This screw moves a bed actuator's rod through 200 mm, with 6000 N of push, 4000 N of pull and 6.2 N m of torque. Zero is the front face of a thrust washer with an 8.1 mm bore. Behind it, washer, bearing and driver stack up to 32 mm; the driver's bore is 8 mm with flats 6.5 mm apart, ending in a 13 mm recess with 3 mm free depth. Ahead, an acetal nut for Tr12 x 3, right-handed, has its rear face at 3 mm retracted and 203 extended, countersunk to 13 mm. A steel nut's front face travels from 44 to 244 mm. A stop washer, 13.2 x 2 mm with a 7.1 mm bore, must catch it 1.5 mm past full stroke. Retracted, the rod's 14 mm bore ends in a 20° cone with its rim at 250 mm; the screw's tip must meet it 1.5 mm later. We make 100,000 a year.

The nut fixes the thread, so the core only has to be checked for buckling: 8.5 mm of steel, 203 mm free, holds about 12.9 kN if pinned at both ends. C45 is turned, and the thread cut and polished so that it wears the acetal less. Its flanks are thinned for 0.2 mm of end play, room for the nut to swell when warm.

Push lands on a collar against the washer. It is 3 mm thick at its root, with 6000 / (π x 8.3 x 3) = 77 MPa of shear, but 1.5 mm at its rim, so it nests in the nut's countersink even when the rod overruns.

The journal is round in the washer and flatted behind it to take the torque. Its end is riveted to a 10.5 x 2 mm head that carries pull.

At the front a shoulder at 245.5 mm seats the stop washer, riveted on a 7 mm stud. The rivet's head is bevelled to match the cone and is itself the inner stop.

The part in CadQuery (millimetres):

```python
"""Lead screw."""

import math
import cadquery as cq

STROKE = 200
SCREW_D, LEAD, SCREW_ROOT, FLANK = 12, 3, 8.5, 15
SCREW_PLAY = 0.2  # endwise in the acetal nut; it comes off the screw's flanks
SCREW_COLLAR, SCREW_COLLAR_RIM, SCREW_RELIEF = 3, 1.5, 3  # a collar bears on the thrust washer all round; it tapers from root to rim, to clear the nut's mouth
GROOVE_TIP = 0.96
SCREW_POINT = 1
CENTRE_D = 3
STOP_T = 2
STUD_D = 7
STUD_HEAD_D = 10.5
STUD_HEAD_H = 2.5
STUD_TAIL = 4.9
STUD_FACE_D, STUD_BEVEL = 5.5, 0.85  # the head is crowned to the cone of the rod clevis's floor
OVERRUN = 1.5  # from either end of the stroke to its mechanical stop
BEARING_X = -78
BEARING_W = 11
WASHER_T = 4
SCREW_X = BEARING_X - WASHER_T
JOURNAL_D, JOURNAL_FLATS, JOURNAL_PLAY, RIVET_D, RIVET_H, RIVET_TAIL = 8, 6.5, 0.06, 10.5, 2, 3.9
SLEEVE_COLLAR = 2
DRIVER_L = 21
RECESS_L = 6
JOURNAL_L = WASHER_T + BEARING_W + SLEEVE_COLLAR + DRIVER_L - RECESS_L
TUBE_FRONT = -318
TUBE_L = 228
CLIP_Z = 5
TUBE_REAR = TUBE_FRONT + TUBE_L
NUT_SPIGOT = 20
NUT_FLANGE = 4
SAFETY_L = 7
ROD_REAR = TUBE_REAR - CLIP_Z - NUT_FLANGE
SCREW_L = SCREW_X - ROD_REAR + NUT_SPIGOT + SAFETY_L + STROKE + OVERRUN


def slope(degrees):
    return math.tan(math.radians(degrees))


def helical_groove(root_d, mouth_d, tip, flank, lead, turns):
    """A right-handed groove with straight flanks, starting on +x at z = 0."""
    wide = tip / 2 + abs(mouth_d - root_d) / 2 * slope(flank)
    section = [(root_d / 2, -tip / 2), (mouth_d / 2, -wide), (mouth_d / 2, wide), (root_d / 2, tip / 2)]
    turn = cq.Wire.makeHelix(lead, lead, root_d / 2).Edges()[0]
    path = cq.Wire.assembleEdges([turn.moved(cq.Location(cq.Vector(0, 0, k * lead))) for k in range(turns)])
    return cq.Workplane("XZ").polyline(section).close().sweep(path, isFrenet=True, transition="transformed")


def journal(length, play=0.0):
    """The screw's journal, down from z = 0, with the two flats that drive it."""
    flats = cq.Workplane("XY").rect(JOURNAL_FLATS - play, 2 * JOURNAL_D).extrude(-length)
    return cq.Workplane("XY").circle((JOURNAL_D - play) / 2).extrude(-length).intersect(flats)


riveted = True

r, neck, start = SCREW_D / 2, SCREW_ROOT / 2 - 0.1, SCREW_COLLAR + SCREW_RELIEF
stud, head, seat, run_out = STUD_D / 2, STUD_HEAD_D / 2, SCREW_L + STOP_T, start - SCREW_RELIEF / 2
end = seat + (STUD_HEAD_H if riveted else STUD_TAIL)
groove = helical_groove(SCREW_ROOT, SCREW_D + 0.4, GROOVE_TIP + SCREW_PLAY, FLANK, LEAD, math.ceil(SCREW_L / LEAD))
screw = (
    cq.Workplane("YZ")
    .polyline([(0, 0), (r - 0.3, 0), (r, 0.3), (r, SCREW_COLLAR_RIM), (neck, SCREW_COLLAR), (neck, start), (r, start), (r, SCREW_L - SCREW_POINT), (r - SCREW_POINT, SCREW_L), (0, SCREW_L)])
    .close()
    .revolve(360, (0, 0, 0), (0, 1, 0))
    .cut(groove.rotate((0, 0, 0), (0, 0, 1), 360 * run_out / LEAD).translate((0, 0, run_out)))
)

rim = [(stud, seat), (head, seat), (head, end - STUD_BEVEL), (STUD_FACE_D / 2, end)] if riveted else [(stud, end - 0.3), (stud - 0.3, end)]
screw = screw.union(
    cq.Workplane("XZ")
    .polyline([(0, SCREW_L), (stud, SCREW_L), *rim, (CENTRE_D / 2, end), (0, end - CENTRE_D / 2 / slope(30))])
    .close()
    .revolve(360, (0, 0, 0), (0, 1, 0))
)

shank = (
    cq.Workplane("XY")
    .circle((JOURNAL_D - JOURNAL_PLAY) / 2)
    .extrude(-(WASHER_T - 0.2))
    .union(journal(JOURNAL_L + (0 if riveted else RIVET_TAIL), JOURNAL_PLAY))
)
if riveted:
    shank = shank.union(cq.Workplane("XY").workplane(offset=-JOURNAL_L).circle(RIVET_D / 2).extrude(-RIVET_H))

result = screw.union(shank)
```
